Backbone of a two-jaw gripper. Datum: plate centre; x across, y up.

- Behind: a 101.6 mm square column on the centreline, and handle ends of 33.7 mm tube at x ±200, y -95; all welded.
- In front: two 40 mm slotted rails at y ±180, each on M8 screws at x ±85 and ±185.
- In front: two welded cylinder brackets; each cylinder pulls up to 5.2 kN, 58 mm off the plate.
- Hose bundles pass at (117, 10) and (-117, -10), in grommets for 40 mm holes.
- Eight valves behind, each on two M5 screws side by side. Spacing 114 at (-135, 115), 132 at (-140, 60), 78 at (-130, -62); 66 at (-120, -122), (135, 120), (135, 62), (135, -45), (120, -122).
- Carries a 100 kg part, centred 340 mm in front.
- 60 a year.

Everything on the gripper meets here, so one flat plate that can be welded and tapped saves a frame of small brackets. I use S235, 7.94 mm thick. That is enough for nearly ten turns of M5 thread, so the valves need no nuts behind the rails and cylinders.

The handle sets the width. Its tubes reach 217 mm from the centre, and 450 mm leaves 8 mm beyond them for the weld. The rails set the height: 400 mm backs their full 40 mm at top and bottom.

The part's weight gives 981 N × 0.34 m = 334 N m of tipping. The rails, 360 mm apart, turn that into 0.93 kN at each, spread over four M8 screws.

The outline, with 6 mm corners, and the holes are laser-cut. The rail holes are 9 mm, which leaves a little play for setting the rails parallel. The valve holes are tapped.

The part in OpenSCAD (millimetres):

```openscad
// Centre plate.

$fn = 96;

T8 = 7.94;
CLEAR_8 = 9;
BRAKE_TUBE = 8;
RAIL_Z = 180;
PROFILE = 40;
CENTRE_WIDTH = 450;
CENTRE_SCREWS = [-185, -85, 85, 185];
CENTRE_HOLE = 40;
CENTRE_HOLE_AT = [117, 10];

// a valve stands on a foot, with one or two rows of ports on top: [ports, second], each a list of tube diameters
VALVE_EAR = 9;
SEQUENCE_VALVE = [[4, 4, 4], []];  // out, in, pilot
GATE = [[4, 4, 4], []];  // a, out, b: a shuttle (OR) or a two-pressure (AND) valve
CONNECTOR = [[4, 4, 4, 4, 4, 4],  // loaded, supply, enable, set, empty, release
             [4, 4, 4, 8, BRAKE_TUBE]];  // open, brake, run tap, run, brakes
CLAMP_REGULATOR = [[8, 4, 8], []];  // in, in tap, out
CLAMP_VALVE = [[4, 8, 8, 8, 4, 4], []];  // open pilot, in, open, shut, shut tap, shut pilot

// [valve, x, y, turn]
TOOL_VALVES = [
    [CONNECTOR, -135, 115, 180],     // connector
    [CLAMP_VALVE, -140, 60, 0],      // clamp
    [CLAMP_REGULATOR, -130, -62, 0], // regulator
    [GATE, -120, -122, 0],           // start
    [SEQUENCE_VALVE, 135, 120, 0],   // grip sensor
    [GATE, 135, 62, 0],              // shut
    [GATE, 135, -45, 0],             // grip
    [GATE, 120, -122, 0],            // release
];

length = CENTRE_WIDTH;
width = 2 * RAIL_Z + PROFILE;
thickness = T8;
corner = 6;

function polar(radius, angle) = radius * [cos(angle), sin(angle)];

// The room that a fitting needs in a row, across the corners of its hexagon.
function port_room(tube) = 1.5 * tube + 10;

function row_length(row, i = 0) =
    i < len(row) ? port_room(row[i]) + row_length(row, i + 1) : 0;

function valve_length(unit) = max(row_length(unit[0]), row_length(unit[1]));

// Where the feet of a set of valves are screwed down.
function valve_holes(valves) = [
    for (v = valves, side = [-1, 1])
        [v[1], v[2]] + side * polar(valve_length(v[0]) / 2 + VALVE_EAR, v[3])
];

CENTRE_HOLES = [for (side = [1, -1], x = CENTRE_SCREWS) [x, side * RAIL_Z]];
HOSE_HOLES = [for (side = [-1, 1]) side * CENTRE_HOLE_AT];

// Round holes in a sketch.
module cut_out(points, diameter) {
    for (p = points)
        translate(p) circle(d = diameter);
}

linear_extrude(height = thickness)
    difference() {
        offset(r = corner)
            square([length - 2 * corner, width - 2 * corner], center = true);
        cut_out(CENTRE_HOLES, CLEAR_8);
        cut_out(HOSE_HOLES, CENTRE_HOLE);
        cut_out(valve_holes(TOOL_VALVES), 5);
    }
```
